A bomb disposal robot carries its arm on a horizontal axis between two uprights at the front. This part ties the uprights together just below that axis. Each upright is a steel tube 25 mm wide and 50 mm deep fore and aft, and ends 82 mm below the axis. Their outer faces are 364 mm apart. An 8 mm steel plate lies against each outer face, runs up past this part and holds the axis. The arm's root turns above it and sweeps 40 mm round the axis. In the middle a lever, 28 mm in radius at the axis and 17 mm at its tip 140 mm out, dips forward to 43° below level. On a side slope the arm's weight tries to rack the uprights, which bends this part with 14 N·m at each end. It lives outdoors, and 25 are needed a year.

The part has to join two post tops and two side plates, so a straight steel tube welded at all four places is the simplest answer. I use S355 box tube, 50 × 25 mm, laid flat. Its 50 mm width covers the full depth of each post. Its 25 mm height leaves 82 - 25 - 40 = 17 mm under the turning arm, and the dipped lever clears its rounded front edge by 2 mm.

The tube is sawn to 364 mm, flush with the posts' outer faces, so the side plates lie against its ends. A wall of 1.5 mm is enough: the section modulus is about 1,820 mm³, so 14 N·m gives 7.7 MPa.

The side plates and their welds close both ends. One 4 mm hole in the middle of the underside lets the hot air out during welding, and faces down so that rain does not enter.

CAD program (CadQuery, mm):

```python
"""Front crossbar. x runs forward, y up and z along the tube, from its middle, 69.5 mm below the arm's axis."""

import cadquery as cq

Y = cq.Vector(0, 1, 0)
TUBE_W, TUBE_H, WALL = 25, 50, 2
LIGHT_WALL = 1.5  # of this tube
FRAME_X = 182


def rounded(w, h, r, length):
    return cq.Workplane("XY").rect(w, h).extrude(length, both=True).edges("|Z").fillet(r)


def box_tube(w, h, length, wall=WALL):
    return rounded(w, h, wall + 1, length).cut(rounded(w - 2 * wall, h - 2 * wall, 1, length))


def vent(body, at, way):
    """Lets the air out of a tube that welding closes."""
    return body.cut(cq.Workplane(cq.Plane(origin=at, normal=way)).circle(4 / 2).extrude(WALL + 1))


tube = box_tube(TUBE_H, TUBE_W, FRAME_X, LIGHT_WALL)
tube = vent(tube, (0, -TUBE_W / 2, 0), Y)

result = tube
```
